One sheet of the stator stack in a two-phase hybrid stepper motor of 12 N m. The stack is 123 mm long and also serves as the motor's housing. About 4.9 million sheets a year.

Positions are from the shaft axis.

- Rotor: 50 mm diameter, 50 teeth, air gap 0.1 mm. Neighbouring poles must stand a quarter tooth pitch apart.
- Each pole carries 21 turns of 0.9 mm wire, a bundle of up to 7.5 × 6.2 mm on each side plus 0.25 mm of insulation, wound in place from the bore.
- Four M4 screws run through the stack at (24.5, 38) and its quarter turns.
- M6 cap screws with 10 mm heads pass outside it on a 69.6 mm square.
- Frame: 86 mm square.
- The finished bore must be round and straight enough to centre the end bells.

Alternating flux calls for thin electrical steel, and millions of sheets call for a progressive die: M400-50A, 0.5 mm thick.

Eight poles of six teeth on a 7.2° pitch stand 45° apart, which is 6.25 pitches, so neighbours are a quarter pitch off. Each pole is 9 mm wide. The yoke takes half its flux on each side and is 5.45 mm deep at the flats, more than the 4.5 needed. The slots open to the bore through 2.8 mm mouths, wide enough for a winding needle.

The bore is punched 0.1 mm small and honed to 50.2 H6 through the whole stack, because loose sheets never line up to hundredths. Two shallow grooves on each flat take the weld seams that join the stack. The corners are recessed to 29.5 mm from the axis, 0.3 mm clear of the M6 heads. Eight screw holes in mirrored pairs let a sheet lie either way up and in any quarter turn.

CAD program (build123d, mm):

```python
"""Stator lamination, its bore drawn as honed; the die punches it at 50.1."""

from math import cos, radians, sin, tan
from build123d import *

BODY, FLAT, LOBE_R, RECESS_R = 85.5, 59, 3, 5  # the body's section, recessed behind the mounting holes
TIE_X = 24.5
TIE_Y = 38
TIE_HOLE = 4.5
SEAM_X, SEAM_W, SEAM_V, SEAM_R = 16, 3.2, 0.7, 2.5  # weld grooves, two a face
SHEET = 0.5
POLES, POLE_TEETH, POLE_TOOTH_PITCH, POLE_W = 8, 6, 7.2, 9
HALF_POLE = 180 / POLES
ROTOR_D, AIR_GAP = 50, 0.1  # the rotor is ground between the shaft's centres, and the welded stator is honed
BORE_D = ROTOR_D + 2 * AIR_GAP
YOKE = 37.3  # from the axis to the flat back of the slots
SHOE_BACK, SLOT_MOUTH = 27.8, 2.8
SLOT_R, SLOT_BACK_R, SHOE_R = 0.8, 2, 0.4
STATOR_GAP_W = 1.8
FLANK = 22
ROOT_R = 0.65
CAST_R = 1.5


def turned(point, angle):
    """A point of the plane, turned about the axis."""
    c, s = cos(radians(angle)), sin(radians(angle))
    return (point[0] * c - point[1] * s, point[0] * s + point[1] * c, *point[2:])


TIES = [turned((TIE_X, TIE_Y), 90 * k) for k in range(4)]
STATOR_HOLES = TIES + [(-x, y) for x, y in TIES]
STATOR_GAPS = [360 / POLES * p + (k - (POLE_TEETH - 2) / 2) * POLE_TOOTH_PITCH for p in range(POLES) for k in range(POLE_TEETH - 1)]


def corner_polygon(corners):
    """A sketch through corners (x, y, radius)."""
    with BuildSketch() as sketch:
        Polygon(*[c[:2] for c in corners], align=None)
        for radius in {c[2] for c in corners} - {0}:
            fillet([sketch.vertices().sort_by_distance(c[:2])[0] for c in corners if c[2] == radius], radius)
    return sketch.sketch


def body_corners(inset=0.0, seams=False):
    """The body's outline: four flats with a round recess at each corner."""
    far, near, lobe = BODY / 2 - inset, FLAT / 2 - inset, max(LOBE_R - inset, CAST_R)
    grooves = [c for y in (-SEAM_X, SEAM_X) for c in ((far, y - SEAM_W / 2, 0), (far - SEAM_V, y, SEAM_R), (far, y + SEAM_W / 2, 0))]
    quarter = (grooves if seams else []) + [(far, near, lobe), (near, near, RECESS_R + inset), (near, far, lobe)]
    return [turned(c, 90 * k) for k in range(4) for c in quarter]


def slot_corners():
    """One winding slot, along +x, with its mouth opening into the bore."""
    foot = (SHOE_BACK - POLE_W / 2 * sin(radians(HALF_POLE))) / cos(radians(HALF_POLE))
    side = [(BORE_D / 2 - 1, -SLOT_MOUTH / 2, SHOE_R), (SHOE_BACK, -SLOT_MOUTH / 2, SHOE_R),
            turned((foot, POLE_W / 2, SLOT_R), -HALF_POLE), turned((YOKE, POLE_W / 2, SLOT_R), -HALF_POLE)]
    return side + [(YOKE / cos(radians(HALF_POLE)), 0, SLOT_BACK_R)] + [(x, -y, r) for x, y, r in reversed(side)]


def gap_corners(radius, width, way, over=0.8):
    """The round-rooted vee between two teeth; way is +1 in a bore, -1 on a rim."""
    half = width / 2 + over * tan(radians(FLANK))
    return [(radius - way * over, -way * half, 0), (radius + way * width / 2 / tan(radians(FLANK)), 0, ROOT_R), (radius - way * over, way * half, 0)]


with BuildPart() as sheet:
    with BuildSketch():
        add(corner_polygon(body_corners(seams=True)))
        Circle(BORE_D / 2, mode=Mode.SUBTRACT)
        slot, gap = corner_polygon(slot_corners()), corner_polygon(gap_corners(BORE_D / 2, STATOR_GAP_W, 1))
        with PolarLocations(0, POLES, HALF_POLE):
            add(slot, mode=Mode.SUBTRACT)
        with Locations(*[Rot(Z=a) for a in STATOR_GAPS]):
            add(gap, mode=Mode.SUBTRACT)
        with Locations(*STATOR_HOLES):
            Circle(TIE_HOLE / 2, mode=Mode.SUBTRACT)
    extrude(amount=SHEET)

result = sheet.part
```
